Mixed adhesive at 40 bar must pass from a block on a robot's tool down to a thin hose, and this part is the rigid feed between them. With the mouth of the block's port as zero and inward as positive, the port has an M10 x 1 thread to 10.5 mm and a flat floor at 12 mm with a 3.5 mm passage, on which lies a soft metal sealing ring of 5.2 x 8.9 x 1 mm; the hose's M5 fitting, with a 4 mm stud, seats at -52 mm. Solvent flushes the line at every pause, and 200 are made a year.

Adhesive and solvent both touch the part, so it is stainless steel 304, turned from drawn tube 10 mm across with a 4 mm bore. The thick wall leaves metal for threads at both ends.

The length follows from the port and the fitting: 11 mm to the sealing ring and 52 mm outside, 63 in all. The inner end is a plain nose, 8.5 mm across and 2 mm long, that passes the thread's core and crushes the ring. At 40 bar the pressure pushes back with at most 4 x π/4 x 8.9² = 250 N, which the M10 x 1 thread holds.

The outer end is tapped M5, 6 mm deep, for the hose fitting. Two flats, 9 mm apart and 8 mm long, take a spanner for tightening. They leave 2 mm of wall beside the M5 thread, where 40 bar causes a hoop stress of about 4 x 2.5 / 2 = 5 MPa.

CAD program (FreeCAD, mm):

```python
"""Slant rod."""

import FreeCAD as App
import Part
from FreeCAD import Vector

PITCH = {3: 0.5, 4: 0.7, 5: 0.8, 6: 1, 8: 1.25, 10: 1.5, 12: 1.75, 14: 1.5, 16: 2, 18: 1.5}  # M14 and M18 are fine threads
ROD_D, ROD_BORE, ROD_L, ROD_SEAT = 10, 4, 63, 11
ROD_NOSE = (8.5, 2)
ROD_FLATS = (9, 8)


def block(x, y, z):
    return Part.makeBox(x[1] - x[0], y[1] - y[0], z[1] - z[0], Vector(x[0], y[0], z[0]))


def drilled(shape, level, d, depth):
    """A hole on the Z axis, going up from level."""
    return shape.cut(Part.makeCylinder(d / 2, depth, Vector(0, 0, level)))


def tapped(shape, level, m, depth):
    """A blind thread, with its core hole two pitches deeper."""
    shape = drilled(shape, level, m, depth)
    return drilled(shape, level, round(m - PITCH[m], 1), depth + 2 * PITCH[m])


(nose, long), (flats, high), low = ROD_NOSE, ROD_FLATS, ROD_SEAT - ROD_L
shoulder = ROD_SEAT - long - 0.75

feed = Part.makeCylinder(ROD_D / 2, shoulder - low, Vector(0, 0, low)).multiFuse([
    Part.makeCone(ROD_D / 2, nose / 2, 0.75, Vector(0, 0, shoulder)),
    Part.makeCylinder(nose / 2, long, Vector(0, 0, ROD_SEAT - long)),
]).removeSplitter()
feed = drilled(feed, low, ROD_BORE, ROD_L)
feed = tapped(feed, low, 5, 6)
for s in (-1, 1):  # for a spanner
    feed = feed.cut(block((-ROD_D, ROD_D), sorted((s * flats / 2, s * ROD_D)), (low, low + high)))

result = feed
Part.show(result)
```
